- Middle piece of the upper cardan joint of a platform leg. It turns in two blocks, and the leg's eye tilts on it.
- Datum: the joint's centre, z along the shaft.
- Blocks: from z = 32 to 48 on both sides, each with a sealed needle bearing for a 12 mm journal, 14 mm wide, centred at z = 39.5. Needles run directly on the shaft. Washers and shims of 1.5 mm sit inside each block, with 0.05 mm of play.
- One end takes an M10 dome nut over a 30 mm washer, 2.5 mm thick.
- Eye: 14 mm thick along z, its window 30 mm high and 24.1 mm wide. From square to the shaft it tilts up to 30° one way and 17° the other, on an 8 mm pin across the centre, in two flanged bushes of 10 mm outside diameter with 1 mm flanges.
- Load: 3.38 kN at the centre, either way, and up to 9 kN when the leg is forced against the top frame's steel corner stop. The shaft turns from -40° to +28°.
- 360 a year.

Needles run straight on the journals, which must be glass-hard, while the core has to bend without cracking. That calls for a case-hardening steel: 16MnCr5 with a 0.7 mm case at 60 HRC, ground after hardening. The M10 stud is left soft so its thread does not turn brittle.

The middle is a 27 mm ball with two flats 22 mm apart. With the bushes' flanges it fills the eye's 24.1 mm window with 0.1 mm to spare. A 10 mm cross bore takes the bushes.

Beside the ball the shaft necks down to 15 mm. At 30° of tilt the window's edge comes within 9.5 mm of the axis, so a shaft as thick as the ball would jam. The neck carries 1690 N x 28.3 mm = 48 N m, or 144 MPa. On the corner stop it carries 4500 N x 28.3 mm = 127 N m, or 384 MPa, still below the core's yield of about 590 MPa.

An 18 mm collar at z = 30.45 carries the shims and washers. The part is turned, then milled for the flats.

The part in CadQuery (millimetres):

```python
"""Cross shaft. Turns in the pivot blocks; its ball-shaped middle carries the eye's pin, and the stud points to +z."""

import math
import cadquery as cq

LEAD_IN = 0.5
END_PLAY = 0.05  # a side, along each cardan axis
NEEDLE_BORE = 12
THRUST_T = 1
SHIM_T = 0.5
THRUST_GAP = SHIM_T + THRUST_T + END_PLAY
EYE_BUSH_D = 10
BALL_D, BALL_FLATS, SHAFT_NECK_D, SHAFT_COLLAR_D = 27, 22, 15, 18
BLOCK_GAP = 32
BLOCK_T = 16
STUD_D = 10
STUD_L = 14
STUD_COLLAR = 2  # centres the keeper washer

RELIEF_W, RELIEF_DEPTH = 3, 1.1  # run-out of the threads of 1.5 mm pitch


def stud_profile(d, shoulder, length):
    """A threaded stud from its shoulder to its end: relief, thread and lead-in."""
    root = d - 2 * RELIEF_DEPTH
    return [(root, shoulder), (root, shoulder + RELIEF_W), (d, shoulder + RELIEF_W), (d, shoulder + length - RELIEF_DEPTH), (root, shoulder + length)]


SHAFT_SHOULDER = BLOCK_GAP - THRUST_GAP
SHAFT_END = BLOCK_GAP + BLOCK_T + 0.2  # the keeper washer clears the block


def turned_shaft():
    neck = math.sqrt(BALL_D ** 2 - SHAFT_NECK_D ** 2) / 2
    half = [(SHAFT_NECK_D, neck), (SHAFT_NECK_D, neck + 6), (SHAFT_COLLAR_D, SHAFT_SHOULDER - 4), (SHAFT_COLLAR_D, SHAFT_SHOULDER),
            (NEEDLE_BORE - 0.6, SHAFT_SHOULDER), (NEEDLE_BORE - 0.6, SHAFT_SHOULDER + 1), (NEEDLE_BORE, SHAFT_SHOULDER + 2),  # undercut DIN 509 for the wheel
            (NEEDLE_BORE, SHAFT_END - 0.3), (NEEDLE_BORE - 0.6, SHAFT_END)]
    stud = [(STUD_D, SHAFT_END), (STUD_D, SHAFT_END + STUD_COLLAR),
            *stud_profile(STUD_D, SHAFT_END + STUD_COLLAR, STUD_L - STUD_COLLAR), (0, SHAFT_END + STUD_L)]
    return (
        cq.Workplane("XZ")
        .moveTo(0, -SHAFT_END)
        .polyline([(d / 2, -z) for d, z in reversed(half)], includeCurrent=True)
        .threePointArc((BALL_D / 2, 0), (SHAFT_NECK_D / 2, neck))
        .polyline([(d / 2, z) for d, z in half[1:] + stud], includeCurrent=True)
        .close()
        .revolve(360, (0, 0, 0), (0, 1, 0))
        # the undercuts' corners at the shoulders
        .edges("%CIRCLE")
        .filter(lambda e: abs(abs(e.Center().z) - SHAFT_SHOULDER) < 1e-3 and e.radius() < NEEDLE_BORE / 2)
        .fillet(0.6)
    )


# the ball's flats, and the eye pin's bore with a lead-in at each end
shaft = (
    turned_shaft()
    .intersect(cq.Workplane("XY").box(BALL_FLATS, 2 * BALL_D, 4 * SHAFT_END))
    .cut(cq.Workplane("YZ").circle(EYE_BUSH_D / 2).extrude(BALL_D, both=True))
    .faces("<X or >X")
    .edges(cq.selectors.RadiusNthSelector(0))
    .chamfer(LEAD_IN)
)

result = shaft
```
